A finger that carries one corner of a pallet pivots on a level shaft. This bracket stands out from a carriage leg, holds the shaft's bearing and stops the finger.

Measure outward from the leg's face, and up or down from the shaft's axis. The mounting plane is upright, 42.9 behind the axis.
- Bearing housing: foot 152 high and 40 wide, centred 96.3 out, with two M12 screws 117.5 apart.
- Finger: 25 thick, centred 131 out. Its tail, 40 to 78 below the axis, presses on the mounting plane with up to 3.7 kN. Above, the finger swings back through the plane.
- A lever, 15 thick and centred 46 out, also swings through it, within 37 above and below.
- Pallet load: 2.45 kN down, 123 in front of the plane.

240 a year, for indoor use.

One flat plate does both jobs, since bearing foot and finger stop share a plane. It is laser-cut from 20 mm S355, 167 high.

The upper part ends 116.3 out, flush with the bearing's foot and 2.2 short of the finger, which can swing back past it. Only a nose along the bottom, 30 high, runs on to 148.5 and catches the tail. The tail's 3.7 kN acts 15 beyond the step and bends the nose at 27 MPa.

A 28 × 84 window lets the lever through with 6.5 at each side. The pallet's load twists the plate: 2.45 kN × 133 mm = 326 N m, which the strips above and below the window, each 41.5 high, carry to the leg.

The bearing screws are tapped straight into the plate. Its thickness gives them 1.7 diameters of thread against the pull of the shaft.

The model, in build123d:

```python
"""Shaft bracket. Stands out from a leg; x is measured from the leg, y from the rock shaft."""

from collections import namedtuple
from build123d import *

UP = (0, 0, 1)
DOWN = (0, 0, -1)
ON_BASE = (Align.CENTER, Align.CENTER, Align.MIN)
PITCH = {4: 0.7, 5: 0.8, 6: 1, 8: 1.25, 10: 1.5, 12: 1.75, 16: 2, 20: 2.5}  # ISO 261, coarse
Drilling = namedtuple("Drilling", "at along d depth kind sink", defaults=("plain", 0))


def through_plate(spots, d, thickness, kind="plain", sink=0):
    return [Drilling((x, y, thickness / 2), DOWN, d, thickness, kind, sink) for x, y in spots]


TUBE = 120
HALF = TUBE / 2
POST_Y = 790
INNER_Y = POST_Y - HALF
STRIP_T = 15
BLOCK_H = 70
BLOCK_PLATE = (120, 270, 15)
BLOCK_PAD = (110, 230, 18)
PAD_SHIM_T = 1  # closes the gap that the carriage needs to go in between its adapter plates
CARRIAGE_Y = INNER_Y - STRIP_T - BLOCK_H - BLOCK_PLATE[2] - PAD_SHIM_T - BLOCK_PAD[2]
LEG_FACE = CARRIAGE_Y - TUBE
Pillow = namedtuple("Pillow", "bore height length width base bolts slot crown neck insert_d insert_w ring_d ring_short ring_long screw screw_z nipple")
SY30 = Pillow(30, 42.9, 152, 40, 16.5, 117.5, (23.5, 14), 39, 25, 62, 18, 39.7, 15.9, 22.2, 6, -17, 45)  # ISO 3228
FINGER_Y = 360
FINGER_T = 25
HOUSING_Y = FINGER_Y + FINGER_T / 2 + SY30.ring_long
LEVER_Y = 445
BRACKET_T, BRACKET_H, BRACKET_NOSE, BRACKET_WINDOW = 20, 167, 30, (28, 84)
BRACKET_HOLES = through_plate([(LEG_FACE - HOUSING_Y, k * SY30.bolts / 2) for k in (-1, 1)], 12, BRACKET_T, "tapped")


def place(origin, z=UP, x=None):
    return Plane(origin, x_dir=x, z_dir=z).location


def tap_drill_depth(hole):
    return hole.depth + 3 * PITCH[hole.d]


def drill(holes):
    """Cuts holes into the part that is being built."""
    for hole in holes:
        with Locations(place(hole.at, hole.along)):
            Cylinder(hole.d / 2, hole.depth, align=ON_BASE, mode=Mode.SUBTRACT)
            if hole.sink:
                Cone(hole.sink / 2, hole.d / 2, (hole.sink - hole.d) / 2, align=ON_BASE, mode=Mode.SUBTRACT)
            if hole.kind == "blind":
                Cylinder((hole.d - PITCH[hole.d]) / 2, tap_drill_depth(hole), align=ON_BASE, mode=Mode.SUBTRACT)


seat, nose, high = LEG_FACE - HOUSING_Y + SY30.width / 2, LEG_FACE - FINGER_Y + FINGER_T / 2 + 5, BRACKET_H / 2
with BuildPart() as part:
    with BuildSketch() as outline:
        Polygon((0, -high), (nose, -high), (nose, BRACKET_NOSE - high), (seat, BRACKET_NOSE - high), (seat, high), (0, high), align=None)
        fillet(outline.vertices().filter_by(lambda corner: corner.X > 0), 3)
        with Locations((LEG_FACE - LEVER_Y, 0)):
            RectangleRounded(*BRACKET_WINDOW, 6, mode=Mode.SUBTRACT)
    extrude(amount=BRACKET_T / 2, both=True)
    drill(BRACKET_HOLES)

result = part.part
```
